- Carries a servo's torque from its last pinion to the horn. Datum: the gear's lower end on its axis, heights up.
- 1.26 N m at stall, with 126 N sideways on the horn; turns 95 degrees each way.
- Pinion: 12 teeth, module 0.5, shift 0.3, 11.2 mm away, at heights 1.4 to 6.1; reduction 2.67:1. Above it a 15.3 mm wheel turns up to 8.3.
- Ball bearings 6 x 10 x 2.5, inner ring 7.1 outside: one from height 0, fixed by its bore; one from 8.7, fixed by its outside.
- Cover hole 6.2 mm, ending at 12.5.
- Horn: 25-tooth spline, 5.9 over the tips, 3.8 long; M3 screw.
- Sensor fork, base 4.68 x 3.48, pressed in from below with its back at 7.2.
- Stop pin 1.6 x 6 must meet lugs at heights 5.9 to 9.9, beyond 5.3 mm radius.
- 50,000 a year.

Wheel, shaft and spline are one piece of brass, so no joint has to carry the 1.26 N m. It is turned from bar, then milled and hobbed. At the spline's root, 5.25 mm round a 3 mm thread, the shear stress is about 50 MPa.

The wheel has 32 teeth and is 4.2 mm wide. A 10.01 mm recess beneath it slides over the lower bearing, and the 5.99 mm journal slides through the upper one. Neither bearing is pressed through its balls. The 6.7 mm collar touches only the upper bearing's inner ring, and clears the neighbouring wheel by 0.2 mm.

A 4.6 x 3.4 mm pocket holds the sensor fork. Above it, 1.65 mm of solid metal separates the pocket from the screw hole's tip.

The stop pin's hole lies at 6.2 mm radius. That leaves about 0.4 mm of metal to the bearing recess and to the tooth roots, so its place has little freedom.

CAD program (CadQuery, mm):

```python
"""Output gear. Wheel, shaft and spline in one. Origin: its underside."""

import math
import cadquery as cq

LEAD_IN = 0.3


class Gear:
    def __init__(self, module, teeth, shift, backlash, pressure=20):
        self.module = module
        self.teeth = teeth
        self.shift = shift
        self.backlash = backlash
        self.pressure = pressure


OUTPUT_WHEEL = Gear(0.5, 32, 0.1, 0.02)


def tip_d(gear):
    return gear.module * (gear.teeth + 2 + 2 * gear.shift)


def root_d(gear):
    return tip_d(gear) - 4.5 * gear.module


STOP_PIN_D = 1.6
BREAK = 0.15
BEARING_D = 10
BEARING_W = 2.5
RING_RELIEF_D, RING_RELIEF = 8.6, 0.2  # keeps a shoulder off the other ring
RECESS_D, JOURNAL_D = 10.01, 5.99  # both slide on: each bearing is pressed only by the ring that sits in the case
SKIRT_D, SKIRT_H, OUTPUT_WHEEL_T = 12, 1.2, 4.2
COLLAR_D, COLLAR_H = 6.7, 8.7
SPLINE_TEETH, SPLINE_D, SPLINE_ROOT_D, SPLINE_ANGLE = 25, 5.9, 5.25, 90  # standard 25-tooth servo spline
OUTPUT_H, SPLINE_CHAMFER = 16.4, 0.6
SPLINE_H = 12.6  # up to here the journal fills the cover's hole
HORN_THREAD, HORN_THREAD_L, HORN_CORE_D, HORN_CORE_L, HORN_MOUTH_D = 3, 5, 2.5, 6.8, 3.5  # M3 horn screw
POCKET_L, POCKET_W, POCKET_R, POCKET_H = 4.6, 3.4, 1.1, 7.2  # takes the sensor fork
STOP_R, STOP_PIN_IN = 6.2, 3.6


def tooth_gaps(gear, z, height):
    """The gaps between the involute teeth of a gear, from height z up; a tooth points along +x."""
    angle = math.radians(gear.pressure)
    pitch_r, tip_r = gear.module * gear.teeth / 2, tip_d(gear) / 2
    base_r, root_r = pitch_r * math.cos(angle), root_d(gear) / 2
    thickness = gear.module * (math.pi / 2 + 2 * gear.shift * math.tan(angle)) - gear.backlash
    involute = lambda a: math.tan(a) - a

    def flank(r, side):
        half_tooth = thickness / (2 * pitch_r) + involute(angle) - involute(math.acos(min(base_r / r, 1)))
        half_gap = math.pi / gear.teeth - half_tooth
        return r * math.cos(half_gap), side * r * math.sin(half_gap)

    end_r = tip_r + 0.02
    radii = [base_r + (end_r - base_r) * (k / 5) ** 1.5 for k in range(6)]
    gap = (
        cq.Workplane("XY", origin=(0, 0, z))
        .moveTo(*flank(root_r, 1))
        .lineTo(*flank(base_r, 1))
        .spline([flank(r, 1) for r in radii[1:]], includeCurrent=True)
        .lineTo(end_r + gear.module, 0)
        .lineTo(*flank(end_r, -1))
        .spline([flank(r, -1) for r in radii[-2::-1]], includeCurrent=True)
        .lineTo(*flank(root_r, -1))
        .threePointArc((root_r, 0), flank(root_r, 1))
        .close()
        .extrude(height)
    )
    return (
        cq.Workplane("XY")
        .polarArray(0, 180 / gear.teeth, 360, gear.teeth)
        .eachpoint(lambda loc: gap.val().moved(loc))
    )


def turned_section(profile):
    """Half the section of a turned piece, from its (diameter, height) corners."""
    return cq.Workplane("XZ").polyline([(d / 2, z) for d, z in profile]).close()


def spline_groove():
    """One V groove of the spline, on the +x side; it runs out in a cone."""
    depth = (JOURNAL_D - SPLINE_ROOT_D) / 2 + 0.02
    half = depth * math.tan(math.radians(SPLINE_ANGLE / 2))
    root_r = SPLINE_ROOT_D / 2
    return (
        cq.Workplane("XY", origin=(0, 0, SPLINE_H))
        .polyline([(root_r, 0), (root_r + depth, -half), (root_r + depth, half)])
        .close()
        .extrude(OUTPUT_H - SPLINE_H)
        .polyline([(root_r, 0), (root_r + depth, -half), (root_r + depth, 0)])
        .close()
        .revolve(180, (0, 0, 0), (1, 0, 0))
    )


wheel_d, wheel_top = tip_d(OUTPUT_WHEEL), SKIRT_H + OUTPUT_WHEEL_T
recess_h, core_z = BEARING_W + RING_RELIEF, OUTPUT_H - HORN_CORE_L
groove = spline_groove()
grooves = (
    cq.Workplane("XY")
    .polarArray(0, 0, 360, SPLINE_TEETH)
    .eachpoint(lambda loc: groove.val().moved(loc))
)
pocket = (
    cq.Workplane("XY", origin=(0, 0, recess_h))
    .box(POCKET_W, POCKET_L, POCKET_H - recess_h, centered=(True, True, False))
    .edges("|Z")
    .fillet(POCKET_R)
)
stop_pin = cq.Workplane("XY", origin=(STOP_R, 0, wheel_top)).circle(STOP_PIN_D / 2).extrude(-STOP_PIN_IN)

result = (
    turned_section([
        (0, recess_h), (RING_RELIEF_D - 2 * RING_RELIEF, recess_h), (RING_RELIEF_D, BEARING_W), (RECESS_D, BEARING_W), (RECESS_D, LEAD_IN), (BEARING_D + 2 * LEAD_IN, 0),
        (SKIRT_D, 0), (SKIRT_D, SKIRT_H), (wheel_d - 2 * BREAK, SKIRT_H), (wheel_d, SKIRT_H + BREAK), (wheel_d, wheel_top - BREAK), (wheel_d - 2 * BREAK, wheel_top),
        (COLLAR_D, wheel_top), (COLLAR_D, COLLAR_H), (JOURNAL_D, COLLAR_H), (JOURNAL_D, SPLINE_H - BREAK), (SPLINE_D, SPLINE_H),
        (SPLINE_D, OUTPUT_H - SPLINE_CHAMFER), (SPLINE_D - 2 * SPLINE_CHAMFER, OUTPUT_H),
        (HORN_MOUTH_D, OUTPUT_H), (HORN_THREAD, OUTPUT_H - (HORN_MOUTH_D - HORN_THREAD) / 2), (HORN_THREAD, OUTPUT_H - HORN_THREAD_L),
        (HORN_CORE_D, OUTPUT_H - HORN_THREAD_L), (HORN_CORE_D, core_z), (0, core_z - 0.3 * HORN_CORE_D)])
    .revolve(360, (0, 0, 0), (0, 1, 0))
    .cut(tooth_gaps(OUTPUT_WHEEL, SKIRT_H, OUTPUT_WHEEL_T))
    .cut(grooves)
    .cut(pocket)
    .cut(stop_pin)
)
```
